Two people lift a floating instrument carrier out of the water by a handle across its top, with wet hands. Loaded, it weighs 17.7 kg, and at worst one hand takes all of it in the middle. The handle rests on two stainless steel straps, 482 mm apart between centres and 25 mm wide along it, each with a hole for an M6 bolt. An eye nut on a 12 mm washer tops each bolt. The overall length may not pass 530 mm. Salt water dries on it; 15 a year.

At 15 a year a stock profile is the cheapest stiff beam. I take the 20 × 20 mm aluminium section with two open slots and two closed sides. A closed side faces up, so the eye nuts' washers sit flat.

One hand in the middle puts 174 N on a 482 mm span: 174 × 482 / 4 = 21,000 N mm. The section modulus is about 790 mm³, which gives 27 MPa, far below 6063-T6's yield, and the bar bends by 0.7 mm.

It is sawn to 510 mm, so it covers each strap and passes it by 1.5 mm. The 6.6 mm holes stand 241 mm either side of the middle, where the bending moment is almost nil. Hands meet the sawn ends, so all edges there get a 0.3 mm chamfer. Bare 6063 stands drying salt well if it is rinsed after use. Rinsing does not reach the joints, though, where straps, bolts and washers of stainless steel make wet aluminium corrode faster. So the bar's contact faces and the bolts are coated with waterproof grease at assembly, and again whenever the bar comes off. The thread that stands out above each washer is then wiped clean with solvent, because threadlocker holds the eye nut there and does not grip on grease.

The model, in build123d:

```python
"""Lifting bar."""

import math
from build123d import *

CLEAR = {2: 2.3, 2.2: 2.5, 2.5: 2.7, 2.9: 3.3, 3: 3.4, 3.5: 4, 4: 4.5, 5: 5.5, 6: 6.6}
BOLT_Y = 241
BAR = 20
BAR_L = 510
BAR_EDGE = 0.3  # the chamfer on all edges of its sawn ends, which a hand meets when the floater is carried
STANDING = (Align.CENTER, Align.CENTER, Align.MIN)
UP = (0, 0, 1)
CUT = Mode.SUBTRACT


def polar(r, angle):
    return r * math.cos(math.radians(angle)), r * math.sin(math.radians(angle))


def turned_by(points, angle, shift=(0, 0)):
    c, s = polar(1, angle)
    return [(shift[0] + x * c - y * s, shift[1] + x * s + y * c) for x, y in points]


def facing(point, way, across=None):
    """A place whose z points along way."""
    return Plane(origin=point, x_dir=across, z_dir=way).location


def rods(d, starts, way, length, mode=Mode.ADD):
    with Locations(*[facing(p, way) for p in starts]):
        Cylinder(d / 2, length, align=STANDING, mode=mode)


def holes(d, starts, way, depth):
    rods(d, starts, way, depth, CUT)


def bar_section():
    """20 x 20 profile with two open 6 mm slots: its outline, and its two closed chambers and middle bore."""
    half = BAR / 2
    chamber = [(-5.5, 8.2), (-5.5, 6.6), (-2.8, 3.9), (2.8, 3.9), (5.5, 6.6), (5.5, 8.2)]
    slot = [(-3, half), (-3, 8.2), *chamber, (3, 8.2), (3, half)]
    corner = [(half - 1.5 + x, half - 1.5 + y) for x, y in (polar(1.5, a) for a in (90, 60, 30, 0))]
    outline = corner + turned_by(corner, -90) + turned_by(slot + corner, 180) + turned_by(slot + corner, 90)
    return outline, [chamber, turned_by(chamber, -90), [polar(2.1, a) for a in range(0, 360, 20)]]


outline, voids = bar_section()
with BuildPart() as bar:
    with BuildSketch(Plane.XZ):
        Polygon(*outline[::-1], align=None)
        for void in voids:
            Polygon(*void, align=None, mode=CUT)
    extrude(amount=BAR_L / 2, both=True)
    chamfer(bar.faces().filter_by(Axis.Y).edges(), BAR_EDGE)
    holes(CLEAR[6], [(0, y, -BAR / 2) for y in (-BOLT_Y, BOLT_Y)], UP, BAR)

result = bar.part
```
